Your part is the rear wheel of a tracked pool robot. On the robot's right the track drives it, and it drives a brush roller at about 58 rpm when the track runs at 206 mm/s. On the left the roller drives it, and it drives the track.

Take the track's inner edge as zero, outward positive. The rubber band is 3.5 mm thick with a pitch of 10.16 mm at mid-thickness. Its inner teeth, 4.3 mm wide at the root and 4 mm high, run from 0 to 21 mm. From 21 to 26 mm they are 7 mm high, to keep the track on. The roller's 24 mm journal reaches out to 13.9 mm. From there it ends in a hexagon that runs to 26 mm, 19.15 mm across flats at its root and 18.8 at its tip, cored for a 4.2 mm thread-forming screw. A fixed bearing boss, 35.2 mm across, reaches out to 11.5 mm. A cover starts at 34 mm.

Stall torque is 7 N m and track pull 210 N, in sandy, chlorinated water. We build 80,000 a year.

At 58 rpm and 206 mm/s the track moves 213 mm per turn, which is 21 pitches. The band bends at mid-thickness, so the rim's radius is 213.4 / (2 x pi) - 1.75 = 32.2 mm.

The tooth gaps are 6.4 mm wide at the mouth and 4.5 mm deep, which leaves room for sand. Outside them a 7 mm groove takes the long teeth with 1 mm at each side, and a flange beyond it keeps the track from running off.

The inner side is a cup about 50 mm across, so the wheel reaches over the bearing boss and the track's pull stays close to the bearing. A 2.4 mm web joins the rim to a 27 mm hub. The hub's hexagonal socket, 12 mm deep, takes the torque, and one screw through its 2.5 mm floor holds the wheel on.

Glass-filled PP is stiff and stands chlorine. The rim draws straight off the core; two slides form the groove.

CAD program (FreeCAD, mm):

```python
"""Rear wheel, built about z, which counts outward from the robot's middle plane. The track's inner edge, the brief's zero, lies at z = 170."""

import FreeCAD as App
import Part
from FreeCAD import Vector
from math import cos, degrees, pi, radians, sin, tan

DRAFT = 0.7
SCREWS = {2.9: (2.3, 3.3, 6.4), 3.5: (2.8, 3.9, 7.6), 4.2: (3.3, 4.6, 8.6)}  # thread-forming screws: pilot, clearance hole, boss
TRACK_PITCH = 10.16
REAR_TEETH = 21
BELT = 3.5
COG = 4
GUIDE_LUG = 7
LUG_IN = 191
REAR_R = REAR_TEETH * TRACK_PITCH / (2 * pi) - BELT / 2
WHEEL_IN = 169.5
WHEEL_FLANGE = 197
WHEEL_OUT = 200
HEX_AF = 19
NOTCH_OUT = 183


def turned(profile):
    """A profile of (radius, z) revolved about the z axis."""
    points = [Vector(r, 0, z) for r, z in profile]
    face = Part.Face(Part.makePolygon(points + points[:1]))
    return face.revolve(Vector(0, 0, 0), Vector(0, 0, 1), 360)


def polar(r, angle, z=0):
    return Vector(r * cos(radians(angle)), r * sin(radians(angle)), z)


def sprocket(r, teeth):
    """The toothed rim that the track lies on; a gap lies on -y."""
    def rim(z, less):
        edges, low = [], r - COG - 0.5 - less
        for k in range(teeth):
            a, step, mouth, root = -90 + 360 * k / teeth, 360 / teeth, degrees((3.2 + less) / r), degrees((2.2 + less) / r)
            spots = [polar(r - less, a - mouth, z), polar(low, a - root, z), polar(low, a + root, z), polar(r - less, a + mouth, z)]
            edges += [Part.LineSegment(p, q).toShape() for p, q in zip(spots, spots[1:])]
            edges.append(Part.Arc(spots[3], polar(r - less, a + step / 2, z), polar(r - less, a + step - mouth, z)).toShape())
        return Part.Wire(edges)
    return Part.makeLoft([rim(WHEEL_IN, 0.22), rim(LUG_IN - 1, 0)], True, True)


def lug_groove(r):
    """The groove for the track's long teeth, and the flange that guides them."""
    low = r - GUIDE_LUG - 0.8
    return turned([(low - 2.4, LUG_IN - 3.4), (r - COG - 1.2, LUG_IN - 3.4), (r - COG - 1.2, LUG_IN - 1), (low, LUG_IN - 1), (low, WHEEL_FLANGE), (r - 0.3, WHEEL_FLANGE + 0.2), (r - 0.3, WHEEL_OUT - 0.6),
                   (r - 0.9, WHEEL_OUT), (low - 2.25, WHEEL_OUT)])


def hexagon(flats, z):
    corners = [polar(flats / 2 / cos(pi / 6), 60 * k, z) for k in range(6)]
    return Part.makePolygon(corners + corners[:1])


cup = REAR_R - COG - 3
cup_depth = LUG_IN - 3.4 - WHEEL_IN
wheel = sprocket(REAR_R, REAR_TEETH)
wheel = wheel.cut(Part.makeCone(cup, cup - cup_depth * tan(radians(DRAFT)), cup_depth, Vector(0, 0, WHEEL_IN)))
wheel = wheel.fuse(lug_groove(REAR_R)).removeSplitter()

hub = turned([(0, NOTCH_OUT + 1), (13.5, NOTCH_OUT + 1), (13.6, LUG_IN - 2), (13.4, WHEEL_OUT - 1.5), (0, WHEEL_OUT - 1.5)])
wheel = wheel.fuse(hub).removeSplitter()

hex_in, hex_out = NOTCH_OUT + 1, WHEEL_OUT - 4
hex_flats = HEX_AF + 0.45
narrowing = 2 * (hex_out - hex_in) * tan(radians(DRAFT))
wheel = wheel.cut(Part.makeLoft([hexagon(hex_flats, hex_in), hexagon(hex_flats - narrowing, hex_out)], True, True))
wheel = wheel.cut(Part.makeCylinder(SCREWS[4.2][1] / 2, 5, Vector(0, 0, WHEEL_OUT - 5)))

result = wheel.removeSplitter()
Part.show(result)
```
